- Closes the control chamber of a relief valve and carries the seat for its pilot ball.
- Datum: the cage's upper face. Heights run up.
- Cage: 12 bore, widening to 12.7 in the top 1 mm; the seat is pressed in and must seal 260 bar.
- Stop sleeve on top: 14.8 outside, 11.5 bore with a 0.5 chamfer, foot at +1.5. It is centred by this piece and clamped on it with 7 kN.
- Body bore round it: 16. Pilot oil drains down the gap.
- Sensing piston: 2.97 land moving between −2.9 and +2.6; its 6 mm step must stop at −3.2. The 7.5 main spring bears at the same height.
- Main poppet comes up to −6.2.
- Ball: 7 mm, lowest point at +2.76 when shut, loaded with up to 215 N. It must open above 220 bar, on an area larger than the piston's 7.1 mm².
- Quantity: 10,000 a year.

The ball's edge decides the pressure setting, so it must not wear: 100Cr6, turned and hardened to 60 HRC. The orifice is honed first; plug, register and seat are then ground true to it.

A 3.4 edge gives 9.1 mm². That is above the piston's area, and 215 / 9.08 = 23.7 MPa, or 237 bar. The edge stands on a boss raised 0.2, so lapping touches only the boss.

The plug is 12.02, pressed with 0.02, and has a 0.6 lead-in. At 5.5 long it ends 0.7 above the poppet's highest position. An 8.5 pocket in it takes the main spring, and its floor at −3.2 stops the piston.

The flange is 14.8 across, leaving 0.6 all round for the drain. Above it an 11.48 register centres the stop sleeve, with 0.02 of play.

The part in FreeCAD (millimetres):

```python
"""Pilot seat."""

import math

import FreeCAD as App
import Part
from FreeCAD import Vector

EDGE, FINE_EDGE = 0.3, 0.15  # broken edges; fine ones round faces that bear
ROOT_R = 0.5  # inside corners of hardened pieces
UNDERCUT, UNDERCUT_FLAT, UNDERCUT_W = 0.1, 0.8, 1.4  # run-out for the grinding wheel
SLEEVE_D = 14.8  # necks of the cage, pilot seat and foot of the stop sleeve: pilot oil drains round them
GUIDE_D = 12
POCKET_D = 8.5
STEM_D = 3
PLUG_L, PLUG_PRESS, PLUG_LEAD, FLANGE_T = 5.5, 0.02, 0.6, 1.5
REGISTER_D, REGISTER_H = 11.48, 1.5  # ground: centres the stop sleeve, and so the ball
BOSS_D, BOSS_H = 6, 0.2
ORIFICE_D = STEM_D  # equal areas, so that a falling chamber pressure does not pull the piston on
BALL_SEAT_D, BALL_SEAT_SLOPE = 3.4, 60  # the ball seals on the rim of a ground chamfer, wider than the piston, so that it does not snap open
THROAT_D, PLUG_FLOOR = 4.2, -3.2  # the orifice's chamfer, in the floor of the main spring's pocket
SEAT_TOP = FLANGE_T + REGISTER_H + BOSS_H  # above the cage
PLUG_D = GUIDE_D + PLUG_PRESS


def rise(d0, d1, angle=45):
    """Height of a cone between two diameters, its angle taken from the flat."""
    return abs(d1 - d0) / 2 * math.tan(math.radians(angle))


def undercut(d):
    """A ground diameter's run-out, under a shoulder at height 0."""
    return [(d, -UNDERCUT_W), (d - 2 * UNDERCUT, -UNDERCUT_FLAT), (d - 2 * UNDERCUT, 0, ROOT_R)]


SEAT_LOWER = [(PLUG_D - 2 * EDGE, -PLUG_L), (PLUG_D, PLUG_LEAD - PLUG_L), *undercut(PLUG_D), (SLEEVE_D, 0)]
SEAT_UPPER = [(SLEEVE_D, FLANGE_T), (REGISTER_D, FLANGE_T, ROOT_R), (REGISTER_D, SEAT_TOP - BOSS_H - FINE_EDGE),
              (REGISTER_D - 2 * FINE_EDGE, SEAT_TOP - BOSS_H), (BOSS_D + 2 * BOSS_H, SEAT_TOP - BOSS_H), (BOSS_D, SEAT_TOP)]
SEAT_INSIDE = [(POCKET_D, -PLUG_L), (POCKET_D, PLUG_FLOOR, ROOT_R), (THROAT_D, PLUG_FLOOR),
               (ORIFICE_D, PLUG_FLOOR + rise(THROAT_D, ORIFICE_D)),
               (ORIFICE_D, SEAT_TOP - rise(ORIFICE_D, BALL_SEAT_D, BALL_SEAT_SLOPE)), (BALL_SEAT_D, SEAT_TOP)]


def half(outline):
    """An outline's half section."""
    corners = [Vector(d / 2, 0, z) for d, z, *_ in outline]
    edges = []
    first = last = None
    for i, corner in enumerate(corners):
        start = end = corner
        arc = None
        if len(outline[i]) == 3:  # a rounded corner, always square
            radius = outline[i][2]
            back = (corners[i - 1] - corner).normalize()
            ahead = (corners[(i + 1) % len(corners)] - corner).normalize()
            start = corner + back * radius
            end = corner + ahead * radius
            middle = corner + (back + ahead) * (radius * (1 - math.sqrt(0.5)))
            arc = Part.Arc(start, middle, end).toShape()
        if last is None:
            first = start
        else:
            edges.append(Part.makeLine(last, start))
        if arc:
            edges.append(arc)
        last = end
    edges.append(Part.makeLine(last, first))
    return Part.Face(Part.Wire(edges))


section = half(SEAT_LOWER + SEAT_UPPER + SEAT_INSIDE[::-1])
seat = section.revolve(Vector(0, 0, 0), Vector(0, 0, 1), 360)

result = seat
Part.show(result)
```
